A small brushed motor turns at 7,000 rpm and must drive a PA6 crown gear at 3:1 in a toy's gearbox. The motor's 2 mm shaft is knurled near its end and stands 9.4 mm out of the motor's face; the crown's axis crosses it at right angles, 15 mm from that face. The crown has 30 face teeth of module 0.5, 1 mm high, between radii 7.3 and 8.45 mm, on a disc 3.25 mm from the shaft's axis. Keep out of a 2.3 mm radius round the crown's axis, where its hub and pin stand. The motor's stall gives about 2 mN m, and the part must not creep along the shaft. The yearly number is 100,000.

At 3:1 against 30 teeth it has 10, of module 0.5. So few teeth are weak at the root, so I shift the profile by +0.3, which thickens them and reduces undercut. The stall puts only 2 mN m / 2.5 mm = 0.8 N on them. Acetal runs quietly against the PA6 crown.

The bore is 1.95 mm for a press on the knurled 2 mm shaft, with about 1 mm of material left under the tooth roots. It is blind, closed by 0.8 mm: the pinion is pushed on until it stops on the shaft's end, which places it without a gauge, and the closed end takes the moulding gate.

The length of 5 mm gives about 4 mm of grip: a bore 4.2 mm deep, less its 0.2 mm lead-in. The teeth then reach from 4.8 to 9.8 mm from the crown's axis, which covers the crown's teeth and stays clear of its hub.

The part in build123d (millimetres):

```python
"""Pinion. z = 0 is its open end, 5.2 mm from the motor's face; +z runs along the shaft toward the crown's axis."""

import math
from build123d import *

ADD = Mode.ADD
CUT = Mode.SUBTRACT
CENTRE = [(0, 0)]
UPWARD = (Align.CENTER, Align.CENTER, Align.MIN)
DRAFT = 1
LEAD_IN = 0.3
PRESS_D = 1.95
MODULE = 0.5
SHIFT = 0.3
BACKLASH = 0.1
PINION_N = 10
PINION_L = 5
BORE_CAP = 0.8  # closes the bore, and stops on the end of the motor's shaft


def lean(height, draft=DRAFT):
    return abs(height) * math.tan(math.radians(draft))


def polar(r, angle):
    return r * math.cos(math.radians(angle)), r * math.sin(math.radians(angle))


def post(d, root, tip, places=CENTRE, draft=DRAFT, mode=ADD):
    """Round posts or bores, d across at the tip and wider toward the root."""
    radii = (d / 2 + lean(tip - root, draft), d / 2)
    with Locations(*[(x, y, min(root, tip)) for x, y in places]):
        if draft:
            Cone(*(radii if tip > root else radii[::-1]), abs(tip - root), align=UPWARD, mode=mode)
        else:
            Cylinder(d / 2, abs(tip - root), align=UPWARD, mode=mode)


def bore(d, mouth, end, places=CENTRE, chamfer=LEAD_IN, draft=0):
    """Cored holes, d across at the end, with a lead-in at the mouth."""
    post(d, mouth, end, places, draft, CUT)
    post(d + 2 * lean(abs(end - mouth) - chamfer, draft), mouth, mouth + math.copysign(chamfer, end - mouth), places, 45, CUT)


def prism(outline, root, tip, draft=DRAFT, mode=ADD):
    """An outline at the root, drawn to the tip and narrower there."""
    faces = [Pos(0, 0, root) * f for f in outline.faces()]
    extrude([f if (f.normal_at().Z > 0) == (tip > root) else -f for f in faces], abs(tip - root), taper=draft, mode=mode)


def spur(teeth, shift, module=MODULE, addendum=0.9):
    """Involute teeth of 20 degrees, the first along +x."""
    pitch, pressure = module * teeth / 2, math.radians(20)
    base, root, tip = pitch * math.cos(pressure), pitch + module * (shift - 1.25), pitch + module * (shift + addendum)
    involute = lambda a: math.tan(a) - a
    thickness = module * (math.pi / 2 + 2 * shift * math.tan(pressure)) - BACKLASH / 2
    half = lambda r: math.degrees(thickness / (2 * pitch) + involute(pressure) - involute(math.acos(min(base / r, 1))))
    start = max(base, root + 0.1)
    radii = (start, start + 0.4 * (tip - start), tip)
    with BuildSketch() as sketch:
        with BuildLine():
            for k in range(teeth):
                a, b = k * 360 / teeth, (k + 1) * 360 / teeth
                ThreePointArc(*[polar(r, a - half(r)) for r in radii])
                Line(polar(tip, a - half(tip)), polar(tip, a + half(tip)))
                ThreePointArc(*[polar(r, a + half(r)) for r in radii])
                Line(polar(start, a + half(start)), polar(root, a + half(start)))
                ThreePointArc(polar(root, a + half(start)), polar(root - 0.03, (a + b) / 2), polar(root, b - half(start)))
                Line(polar(root, b - half(start)), polar(start, b - half(start)))
        make_face()
    return sketch.sketch


with BuildPart() as pinion:
    prism(spur(PINION_N, SHIFT), 0, PINION_L, 0)
    bore(PRESS_D, 0, PINION_L - BORE_CAP, chamfer=0.2)

result = pinion.part
```
